Two extension springs open a circuit breaker. Their fixed ends hang on one cross-piece between the mechanism's two plates, which it also holds apart and in line.

- Plates: 6 mm thick, inner faces 68 mm apart, each with a 12 mm hole on the common axis. An M8 screw with a washer comes through each from outside.
- Springs: wire 4.5 mm, open eyes 11.5 mm inside. Measured from the rear plate's inner face, they pull at 17 and 51 mm, both in the same direction, square to the axis. They must not wander along the part.
- Force: 470 N each with the breaker open, 820 N closed, over 10,000 operations.
- Conditions: inside a weatherproof box, -25 to +40 °C.

The yearly quantity is 2,000.

This is a spacer that is also bent by 1,640 N, so it is turned from C45 and zinc-plated.

The body is 16 mm across and 68 mm long between its shoulders, which set the plates' distance. Spigots of 11.95 mm line up the two holes. They are 5.5 mm long in 6 mm plates, so the washers clamp the plates and not the spigots.

The springs' eyes would not go round 16 mm, so each has a neck 10 mm across. The necks are 5 mm wide for 4.5 mm wire, and their 3 mm high shoulders keep the eyes in place.

The necks are the weak sections. With the plates taken as simple supports, 820 N x 17 mm on 98 mm³ gives 142 N/mm². For that reason they must stay solid: the M8 threads are 16 mm deep from each end, and the drill's point stops just before the neck.

CAD program (CadQuery, mm):

```python
"""Spring pillar."""

from math import radians, tan
import cadquery as cq

RUN = 0.05
PITCH = {3: 0.5, 4: 0.7, 5: 0.8, 6: 1, 8: 1.25, 10: 1.5, 12: 1.75, 16: 2}  # ISO 261 coarse
TAP_RUN_OUT, DRILL_POINT = 2, 140  # pitches of core hole under a blind thread; degrees
PLATE_T = 6
SPAN = 68
PILLAR_D, PILLAR_SPIGOT, PILLAR_SPIGOT_L, PILLAR_TAP = 16, 12, PLATE_T - 0.5, (8, 16)
OPENING_LEVELS = (SPAN / 4, 3 * SPAN / 4)
PILLAR_NECK = 10
OPENING_WIRE = 4.5
NECK_PLAY = 0.5


def tapped_hole(d, depth):
    """A blind thread below z = 0, with its core hole and the drill's point."""
    core, floor = round(d - PITCH[d], 1) / 2, -depth - TAP_RUN_OUT * PITCH[d]
    return (
        cq.Workplane("XZ")
        .polyline([
            (0, 0),
            (0, floor - core / tan(radians(DRILL_POINT / 2))),
            (core, floor),
            (core, -depth),
            (d / 2, -depth),
            (d / 2, 0),
        ])
        .close()
        .revolve(360, (0, 0), (0, 1))
    )


def hook_neck(diameter, level):
    """The groove in which an opening spring hangs."""
    width = OPENING_WIRE + NECK_PLAY
    return (
        cq.Workplane("XY", origin=(0, 0, level - width / 2))
        .circle(PILLAR_D)
        .circle(diameter / 2)
        .extrude(width)
    )


def spigoted_bar():
    spigot = PILLAR_SPIGOT - RUN
    body = cq.Workplane("XY").circle(PILLAR_D / 2).extrude(SPAN)
    return (
        cq.Workplane("XY", origin=(0, 0, -PILLAR_SPIGOT_L))
        .circle(spigot / 2)
        .extrude(SPAN + 2 * PILLAR_SPIGOT_L)
        .faces("<Z or >Z")
        .edges()
        .chamfer(0.5)
        .union(body)
    )


def make_pillar():
    """Its spigots hold the plates' bores in line."""
    hole = tapped_hole(*PILLAR_TAP)
    return (
        spigoted_bar()
        .cut(hole.rotate((0, 0, 0), (1, 0, 0), 180).translate((0, 0, -PILLAR_SPIGOT_L)))
        .cut(hole.translate((0, 0, SPAN + PILLAR_SPIGOT_L)))
    )


pillar = make_pillar()
for level in OPENING_LEVELS:
    pillar = pillar.cut(hook_neck(PILLAR_NECK, level))

result = pillar
```
